Through the whole forearm of a robot, inside a tube of 25 mm bore, this part carries the twist drive from the rear gears to the wrist at 2,000 rpm, with 31 N·m at the drive's peak and up to 57 when the brake closes. From its rear end, a 20 mm bore bearing covers 0 to 12 mm and a keyed wheel 12 to 35.5; a bronze bush in the tube steadies it at 790; a second such bearing lies from 1,542 to 1,554, and a 1 mm shim and a bevel gear of 20 mm bore follow. A set screw fixes the gear to this part; its key is centred at 1,566.5 and its teeth end near 1,580. The front bearing must locate it endways and the rear must let it slide with heat; 300 are needed a year.

A plain Ø20 bar, 1,580 mm long, suits both bearings and the bevel's bore, and passes through the tube with 2.5 mm all round. Over the longer span of 784 mm from rear bearing to bush its critical speed is about 4,000 rpm, twice what it runs at. Without the bush it would be near 1,000.

At the keyways, taken as a round of 16.5 mm, 57 N·m makes 65 MPa of shear, so C45 is enough without hardening. The bar is sawn, its two 6 mm keyways and one circlip groove are cut, and it is ground 0.01 under size so that the rear bearing and wheel slide.

The groove puts a circlip behind the front bearing, at 1,542 mm, which keeps the rod from moving forward; the bevel gear, screwed fast in front of the bearing, keeps it from moving back. Both ends have a slight taper for threading through the parts.

CAD program (CadQuery, mm):

```python
"""Twist rod, along z with its front toward +z. Its rear end lies at z = -10, so a place measured from that end is 10 more than its z."""

import cadquery as cq

FOREARM_L = 1590  # elbow to wrist centre, along the tube
GLIDE = 0.01
GEAR_POCKET_Z = 2
CROSS_BEARINGS_Y = (46, 80)
SMALL_KEY = (6, 6, 22)  # width, height, length
KEY_SUNK = 3.5


def key_solid(key, d, z):
    """A round-ended key in a shaft along Z, on +x, with its middle at z."""
    width, height, length = key
    return cq.Workplane("YZ", origin=(d / 2 - KEY_SUNK, 0, z)).slot2D(length, width, 90).extrude(height)


CLIP_GROOVE_D, CLIP_GROOVE_W = 19, 1.3  # DIN 471
TWIST_ROD_D, SHAFT_LEAD, SHAFT_LEAD_L = 20, 0.4, 1.5
MITRE_TOE = 20
MITRE_KEY_AT = 33.5
ROD_NOSE_Z = FOREARM_L - CROSS_BEARINGS_Y[0] - 12
Z0, Z1 = GEAR_POCKET_Z - 12, FOREARM_L - MITRE_TOE
KEYS_AT = (14, FOREARM_L - MITRE_KEY_AT)

# From the rear to the front.
r = (TWIST_ROD_D - GLIDE) / 2
profile = [
    (0, Z0),
    (r - SHAFT_LEAD, Z0),
    (r, Z0 + SHAFT_LEAD_L),
    (r, ROD_NOSE_Z - CLIP_GROOVE_W),
    (CLIP_GROOVE_D / 2, ROD_NOSE_Z - CLIP_GROOVE_W),
    (CLIP_GROOVE_D / 2, ROD_NOSE_Z),
    (r, ROD_NOSE_Z),
    (r, Z1 - SHAFT_LEAD_L),
    (r - SHAFT_LEAD, Z1),
    (0, Z1),
]

result = cq.Workplane("XZ").polyline(profile).close().revolve(360, (0, 0), (0, 1))
for z in KEYS_AT:
    result = result.cut(key_solid(SMALL_KEY, TWIST_ROD_D, z))
```
